A tap changer has its own oil, in a steel turret with a small expansion drum above. Three openings in these thin walls need a strong, oil-tight mouth, and one piece should serve all three:

1. Top of the drum, 270 mm across with a 3 mm wall: a breather with a 14 mm long M20 x 1.5 thread and a 32 mm collar.
2. The drum's flat lid, 6 mm thick, over a 20 mm hole: an M20 x 1.5 plug, also 14 mm long, on a 24 mm sealing ring. Bolt heads leave a radius of 43 mm free.
3. Side of the turret, 430 mm across with a 5 mm wall: the oil's return pipe, 26.9 x 2.6 mm, is welded on outside.

Holes in the two curved walls will be cut to suit. Pressure stays below 3 bar, where a disc bursts. Outdoors, -25 to +40 °C. That makes 360 a year.

Walls of 3 to 6 mm are too thin for a 14 mm thread, so the thread gets a thick ring of its own, 45 mm across and 25 mm long, with M20 x 1.5 right through.

In the curved walls it is sunk 8 mm. A 45 mm circle drops 1.9 mm on the drum and 1.2 mm on the turret, so its inner end still passes the wall all round. The other 17 mm stands out and keeps the sealing face away from the weld. On the lid it simply stands over the hole.

The outer face, 43 mm across inside a 1 mm chamfer, carries the breather's 32 mm collar. Under the return pipe it leaves 8 mm all round for the weld.

S235 welds to the shells. The piece is round throughout, so it is turned and parted off from bar. The thread is tapped after welding, clear of heat and spatter.

CAD program (build123d, mm):

```python
"""Boss."""

import math
from build123d import *

PLUG_D = 20
BOSS_D = 45
BOSS_L = 25


def outline(corners):
    """A face through corners (x, y) or (x, y, radius)."""
    if sum(a[0] * b[1] - a[1] * b[0] for a, b in zip(corners, [*corners[1:], corners[0]])) < 0:
        corners = corners[::-1]
    with BuildSketch() as sketch:
        Polygon(*[c[:2] for c in corners], align=None)
        for radius in sorted({c[2] for c in corners if c[2:] and c[2]}):
            fillet([v for v in sketch.vertices() if any(c[2:] == (radius,) and math.dist(c[:2], (v.X, v.Y)) < 1e-4 for c in corners)], radius)
    return sketch.sketch


def turned(profile):
    """A profile of (r, z) or (r, z, radius), revolved about z."""
    with BuildPart() as part:
        with BuildSketch(Plane.XZ):
            add(outline(profile))
        revolve(axis=Axis.Z)
    return part.part


outside = BOSS_D
bore = PLUG_D
length = BOSS_L

result = turned([(bore / 2, 0), (outside / 2, 0), (outside / 2, length - 1), (outside / 2 - 1, length), (bore / 2, length)])
```
